Two of these line the knuckle of a drone arm's folding hinge, one from each end. The knuckle is 26.8 mm high with a 13 mm bore, and it sits midway between two fork ears 30 mm apart, so 1.6 mm is free at each end. The nickel-plated steel pin measures 9.96 mm before plating. The arm is swung 133° by hand a few times a day. In flight it is locked, and the pin then pulls sideways on the pair with up to 8.1 kN, most of it perhaps on the lower one. Fertiliser dust and wash water reach the joint, and nobody greases it reliably. With eight to a machine, 2,400 are needed a year.

High static load, slow movement and poor lubrication suit phosphor bronze on a plated pin. Even if one bush takes all 8.1 kN, the pressure is 8,100 / (10 x 13.2) = 61 MPa.

The barrel is 13.03 mm across for a light press fit, with a tapered end that starts it straight. It is 12 mm long, so two bushes leave 2.8 mm between them in the knuckle and cannot meet. The bore is 10.04 mm, to allow for the plating and for closing in as the bush is pressed home.

A flange of 18 mm diameter and 1.5 mm thickness keeps knuckle and ear from rubbing and leaves 0.1 mm of play at each end. Bore and barrel are turned in one chucking so that they run true; the flange is faced after parting off.

The model, in CadQuery:

```python
"""Hinge bush."""

import cadquery as cq

BUSH_FLANGE = 1.5
BUSH_LENGTH = 12
BUSH_PROFILE = [(5.02, 1.2), (5.32, BUSH_FLANGE), (9, BUSH_FLANGE), (9, 0), (6.513, 0), (6.513, 1 - BUSH_LENGTH), (6.2, -BUSH_LENGTH), (5.02, -BUSH_LENGTH)]


def make_hinge_bush():
    return cq.Workplane("XZ").polyline(BUSH_PROFILE).close().revolve(360, (0, 0), (0, 1))


result = make_hinge_bush()
```
